A cover is needed for the opening below each feeder bank, 400 a year at four to a machine. It hides the base frame and takes knocks from shoes and waste bins.

The opening is 685 mm wide between a cabinet side and a pillar. Measure from its middle, from the floor, and back from the panel's outer face. The panel reaches from 110 mm above the floor up to a steel deck whose top is at 585 mm. The frame's face is 2 mm back, and the deck's edge 5 mm back.

M5 threads are in the frame at ±307.5 mm, 150 mm up, and in the deck's top at ±307.5 mm, 20 mm back. Empty tape slides out over the top edge, on a chute whose underside is 4 mm above the deck at its front end and slopes up to 7.7 mm over the deck's screws. Two risers stand on the deck from 30 mm back. The panel is fitted before the risers and the chute.

The frame backs the panel 2 mm behind its face, so 2 mm sheet lies flat against it and knocks near its top and bottom pass into the tubes. DC01 bends cleanly and takes powder coat.

One bend does the rest. The top turns back 29 mm, 1 mm short of the risers, and lies on the deck, where it hides the deck's edge and takes two of the four screws. At 2 mm thick it stays 2 mm below the tape chute. A hemmed or doubled edge would use up that gap. The screws on the deck need button heads: 2.75 mm high, they reach 4.75 mm above the deck and clear the sloping chute, while 5 mm cap heads would reach 7 mm, and over their front edge the chute is no higher than that.

The panel is 683 mm wide, which leaves 1 mm a side for paint and fitting. The screws lie symmetrically about the middle, so the same piece fits all four bays. Holes are 5.5 mm for M5.

CAD program (build123d, mm):

```python
"""Bay panel. Its screws lie alike from both ends, so one piece serves all four bays."""

from build123d import *

WIDTH = 2300
DEPTH = 700
SHEET = 2
SKIRT = 110
PILLAR, RECESS = 150, 25                            # a pillar's width; the panel stands back from its front
SIDE, FACE = WIDTH / 2, DEPTH / 2
BAY_X, BAY_Y = SIDE - PILLAR, FACE - RECESS
CABINET_X = 315
SILL_SCREW_Z = 150
BAY_SCREW_X, BAY_LIP_Y = (350, 965), 305
TUBE = 100
POST = 260
PLATE = 15
HIGH = SKIRT + 1.5 * TUBE + POST
FRAME_TOP = HIGH + TUBE / 2
DECK_TOP = FRAME_TOP + PLATE
CUT = Mode.SUBTRACT


def spot(axis, u, v, w):
    return {"X": (w, u, v), "Y": (u, w, v), "Z": (u, v, w)}[axis]


def grid(du, dv, u=0, v=0):
    """The corners of a du x dv rectangle about (u, v); a pair if one size is 0."""
    return sorted({(u + i * du / 2, v + j * dv / 2) for i in (-1, 1) for j in (-1, 1)})


def plane_of(axis, w):
    return {"X": Plane.YZ.offset(w), "Y": Plane.XZ.offset(-w), "Z": Plane.XY.offset(w)}[axis]


def rounds(axis, spots, d, a, b, mode=Mode.ADD):
    with BuildSketch(plane_of(axis, a)) as sketch:
        with Locations(*spots):
            Circle(d / 2)
    extrude(sketch.sketch, b - a, dir=spot(axis, 0, 0, 1), mode=mode)


def holes(axis, spots, d, a, b):
    rounds(axis, spots, d, a, b, CUT)


def prism(axis, corners, a, b, mode=Mode.ADD):
    """An outline of corners (u, v) or (u, v, radius)."""
    with BuildSketch(plane_of(axis, a)) as sketch:
        Polygon(*[c[:2] for c in corners], align=None)
        for corner in corners:
            if len(corner) > 2:
                fillet(sketch.vertices().sort_by_distance((*corner[:2], 0))[0], corner[2])
    extrude(sketch.sketch, b - a, dir=spot(axis, 0, 0, 1), mode=mode)


def folded(axis, path, t, a, b):
    """Bent sheet that lies left of a path. The inner radius is t unless a corner gives its own."""
    points = [Vector(*p[:2]) for p in path]
    ways = [(q - p).normalized() for p, q in zip(points, points[1:])]
    near, far = [], []
    for k, point in enumerate(points):
        before, after = ways[max(k - 1, 0)], ways[min(k, len(ways) - 1)]
        across = point + Vector(0, 0, 1).cross(before + after) * (t / (1 + before.dot(after)))
        r, turn = (*path[k], t)[2], before.cross(after).Z
        bent = 0 < k < len(ways)
        near.append((point.X, point.Y, r + t * (turn > 0))[:2 + bent])
        far.append((across.X, across.Y, r + t * (turn < 0))[:2 + bent])
    prism(axis, near + far[::-1], a, b)


half, screws = (BAY_X - CABINET_X) / 2 - 1, BAY_SCREW_X[1] - BAY_SCREW_X[0]
with BuildPart() as part:
    folded("X", [(29, DECK_TOP + SHEET), (0, DECK_TOP + SHEET), (0, SKIRT)], SHEET, -half, half)
    holes("Y", grid(screws, 0, 0, SILL_SCREW_Z), 5.5, 0, SHEET)
    holes("Z", grid(screws, 0, 0, BAY_Y - BAY_LIP_Y), 5.5, DECK_TOP, DECK_TOP + SHEET)

result = part.part
```
